- Carries the lower ball stud of a gas spring that holds a box's door open.
- Datum: the inner face of the box's end wall. The stud's seat must be 25 mm from it and parallel to it.
- The stud has an M6 thread, 10 mm long, and a lock nut on its back that must be reachable with a spanner. The ball's centre is 9 mm beyond the seat.
- The spring pushes with up to 155 N, roughly downward along the wall, and swings by about 20 degrees.
- A battery starts 48 mm from the wall; the spring's end needs 15 mm beyond the seat.
- The end wall is 1.2 mm steel, to which the part is joined for good.
- 100 a year.

The seat has to stand off the wall with space behind it for a nut, which suggests a U with its legs on the wall. I bend it from 3 mm S235: a 44 mm web, 24 mm wide, and two legs that bring the seat to 25 mm.

The legs are above and below the stud, so the sides stay open. The nut goes in from there, with 38 mm between the legs for a spanner and 22 mm behind the web.

Each leg takes half of the 155 N, about 78 N, over 22 mm. Even as a plain cantilever that is 1.7 N m on a 24 x 3 section, or 47 MPa. The two welds lie 41 mm apart, so the thin wall is pushed and pulled rather than bent at one line. The only hole is 6.6 mm, for the stud, cut with the blank.

The part in FreeCAD (millimetres):

```python
"""Spring bracket. The stud's seat is on z = 0 and the box's wall at z = -25; y is vertical when it is fitted."""

import FreeCAD as App
import Part
from FreeCAD import Vector

CLEAR = {3: 3.4, 4: 4.5, 5: 5.5, 6: 6.6, 8: 9, 10: 11, 12: 13.5}
ANGLE_T = 3
STAY_BRACKET = (24, 44, 25)


def rounded(wide, span, low, top, radius):
    """A block from z = low to z = top, with its two top edges along x rounded."""
    block = Part.makeBox(wide, span, top - low, Vector(-wide / 2, -span / 2, low))
    edges = [e for e in block.Edges
             if abs(e.CenterOfMass.z - top) < 0.01 and abs(e.CenterOfMass.x) < 0.01]
    return block.makeFillet(radius, edges)


wide, span, high = STAY_BRACKET
outside = rounded(wide, span, -high, 0, 2 * ANGLE_T)
inside = rounded(wide, span - 2 * ANGLE_T, -high, -ANGLE_T, ANGLE_T)
hole = Part.makeCylinder(CLEAR[6] / 2, 3 * ANGLE_T, Vector(0, 0, -2 * ANGLE_T))
bracket = outside.cut(inside).cut(hole).removeSplitter()

result = bracket
Part.show(result)
```
